When a spraying drone is folded, two propeller blades lie side by side along each arm. They must not flap or scratch on the road.

Measured from the arm tube's axis, at the place where the holder sits:
- the tube is 40 mm across;
- the blades' mid-plane is 96.5 mm away, on the motor's side;
- each blade is about 45 mm wide and 4 mm thick, tilted by 8°; together they reach 57 mm to either side;
- a spray hose, 8 mm across, passes about 42 mm away, on the side away from the blades.

To free the blades, the holder slides along the arm off their tips. On the way it passes a clamp 48 mm across, with ears 12 mm thick on the side away from the blades, a collar 55 mm across and, on the ears' side, a hinge 30 mm wide over its pin. One hand must manage it, without tools. Turning blades reach 32 mm further along the arm than folded ones, so the holder has to be off the arm before flight. Folded, the craft has to stay within 780 mm square, so keep the holder compact. 800 a year.

Something soft has to grip the tube, give way over a larger collar and hold two tilted blades. One flat piece of foam, 12 mm thick, does all three. A simple steel-rule die cuts it.

The tube passes a 50 mm opening with three rounded pads, which touch a 39 mm circle and so grip the tube lightly. They yield over the clamp, and the opening itself stretches over the collar. The opening has a 38 mm throat away from the blades, which lets the clamp's ears, the hinge and the hose through and lets the holder be pulled off sideways before flight.

The blades go through a slot 140 mm long and 6 mm wide, centred 98.5 mm from the axis. Tilted blades would jam in a plain slot, so cross cuts, 22 mm long and 8 mm apart, turn its edges into soft fingers.

The outline is 168 mm wide and ends 120 mm from the axis, with rounded corners, since these corners set the folded craft's width, 775 mm.

CAD program (CadQuery, mm):

```python
"""Blade holder. Flat, as cut: x across the arm, y toward the blades, the tube at the origin."""

import cadquery as cq

MOUNT_D = 46
BOX_Z = MOUNT_D / 2
BOX_H = 20
LID_Z = BOX_Z + BOX_H
LID_T = 6
MOTOR_Z = LID_Z + LID_T
MOTOR_H = 34
HUB_Z = MOTOR_Z + MOTOR_H
HUB_T = 8
SHIM_T = 1
PIVOT_R = 32
ROOT_H = 9
HOLDER_T = 12
HOLDER_GRIP = 39
HOLDER_ROOM = 50
HOLDER_THROAT = 38
HOLDER_PLAN = [(58, -55, 14), (84, 28, 25), (84, 120, 16)]
HOLDER_SLOT_L = 140
HOLDER_SLOT_W = 6
HOLDER_TOOTH = 8
HOLDER_COMB = 22
BLADE_Z = HUB_Z + HUB_T + SHIM_T + ROOT_H / 2

right = [(x, y) for x, y, _ in HOLDER_PLAN]
left = [(-x, y) for x, y in reversed(right)]

plate = cq.Workplane("XY").polyline(right + left).close().extrude(HOLDER_T)
for _, y, radius in HOLDER_PLAN:
    plate = plate.edges("|Z").filter(lambda e: abs(e.Center().y - y) < 0.01).fillet(radius)

room = cq.Workplane("XY").circle(HOLDER_ROOM / 2).extrude(HOLDER_T)

# three pads grip the tube, and give as the collar passes
pads = (
    cq.Workplane("XY")
    .polarArray(HOLDER_GRIP / 2 + 4, -30, 360, 3)
    .circle(4)
    .extrude(HOLDER_T)
)

throat = (
    cq.Workplane("XY")
    .polyline([
        (HOLDER_THROAT / 2, -16),
        (-HOLDER_THROAT / 2, -16),
        (-HOLDER_THROAT / 2, -30),
        (-30, -60),
        (30, -60),
        (HOLDER_THROAT / 2, -30),
    ])
    .close()
    .extrude(HOLDER_T)
)

blade_slot = (
    cq.Workplane("XY")
    .center(0, BLADE_Z + 2)
    .slot2D(HOLDER_SLOT_L, HOLDER_SLOT_W)
    .extrude(HOLDER_T)
)

comb = (
    cq.Workplane("XY")
    .center(0, BLADE_Z + 2)
    .pushPoints([
        (side * (PIVOT_R + 3) + i * HOLDER_TOOTH, 0)
        for side in (-1, 1)
        for i in range(-3, 4)
    ])
    .slot2D(HOLDER_COMB, 3, 90)
    .extrude(HOLDER_T)
)

holder = plate.cut(room).union(pads).cut(throat).cut(blade_slot).cut(comb)

result = holder
```
